- Holds a toy cage's dome down on its walls, so that the roof stays on when the parcel is dropped or a child pulls the hanger.
- Datum: the outer face of the dome's rim, at half height. The rim is 6.0 mm high there, with outer edges rounded to 1 mm.
- On top, the rim's inner edge lies 3.3 mm in from the datum. Behind it is a seat 0.7 mm deep and 6.8 mm wide.
- Below, the wall's hoop lies flush with the rim's underside, from 2.0 to 5.9 mm in. Its inner edge is rounded to 0.35 mm.
- A tapping screw of 1.6 mm passes radially through a 2.1 mm hole in the rim and bites in the hoop, 0.6 mm below half height.
- Worst load: a quarter of a 70 N pull, 17.5 N, lifting the dome off the hoop.
- Fitted by hand from outside; it should stand out as little as possible.
- Needed: 240,000 a year.

A thin clip that is pushed on by hand and then holds 17.5 N calls for spring strip: stainless 301, 0.2 mm thick, blanked and formed.

It is a C that wraps the rim. The upper arm ends in a lip turned down 45 degrees into the seat behind the rim's inner edge. The lower arm is longer, because it must pass under the rim and the whole hoop before its lip turns up behind the hoop's inner edge. The rim's rounded edges spread both lips as the clip goes on, and its own bends have the same 1 mm radius.

Width is 6.5 mm, which leaves 0.3 mm in the seat. If one clip takes its full share alone, the hoop loads the lower arm 2 mm from the face: 17.5 × 2 = 35 N·mm. Beside the screw's 1.8 mm hole the back has 4.7 mm of width left, or 0.031 mm³, which gives about 1,120 MPa. That may leave a set even in hard-rolled 301. The screw, which bites in the hoop and has 0.25 mm of play all round in the rim's hole, carries the rest in shear once the dome has risen by that much, and it keeps the clip from being pulled off.

CAD program (CadQuery, mm):

```python
"""Hoop clip. Its origin lies on the rim's outer face, at half height. The rim's round edges lead its two catches in."""

import math
import cadquery as cq

BAR_R = 84.4
TOP_HOOP = (179, 183.2)
TOP_IN = 81.8
DOME_R = 87.7
DOME_RIM_Z = 185
CLIP_W = 6.5
CLIP_R = 1
CLIP_SCREW_Z = 181.4
STRIP_T = 0.2
CLIP_LIP = 0.45
CLIP_LIP_ANGLE = 45
CLIP_HOLE = 1.8
CLIP_Z = (DOME_RIM_Z + TOP_HOOP[0]) / 2


def sin(degrees):
    return math.sin(math.radians(degrees))


def cos(degrees):
    return math.cos(math.radians(degrees))


def strip_side(t):
    """The corners of the strip's face at t from its inner face, from the lower catch to the upper one. Straights and bends take turns."""
    r = CLIP_R + t
    z = (DOME_RIM_Z - TOP_HOOP[0]) / 2 - CLIP_R  # the bends' centres

    def arm(x, side):
        bend = (x - r * sin(CLIP_LIP_ANGLE), side * (z + r * cos(CLIP_LIP_ANGLE)))
        lip = (bend[0] - CLIP_LIP * cos(CLIP_LIP_ANGLE), bend[1] - side * CLIP_LIP * sin(CLIP_LIP_ANGLE))
        return [lip, bend, (x, side * (z + r)), (-CLIP_R, side * (z + r)), (t, side * z)]

    return arm(-(DOME_R - TOP_IN - 0.35), -1) + arm(-(DOME_R - BAR_R), 1)[::-1]


def trace(sketch, points):
    """Draws on from the first point: a straight, a bend, a straight and so on."""
    for straight_end, bend_end in zip(points[1:-1:2], points[2:-1:2]):
        sketch = sketch.lineTo(*straight_end).tangentArcPoint(bend_end, relative=False)
    return sketch.lineTo(*points[-1])


outer = strip_side(STRIP_T)
inner = strip_side(0)[::-1]

strip = trace(cq.Workplane("XZ").moveTo(*outer[0]), outer)
strip = trace(strip.lineTo(*inner[0]), inner).close()

screw_hole = (
    cq.Workplane("YZ", origin=(0, 0, CLIP_SCREW_Z - CLIP_Z))
    .circle(CLIP_HOLE / 2)
    .extrude(0.5, both=True)
)

result = strip.extrude(CLIP_W / 2, both=True).cut(screw_hole)
```
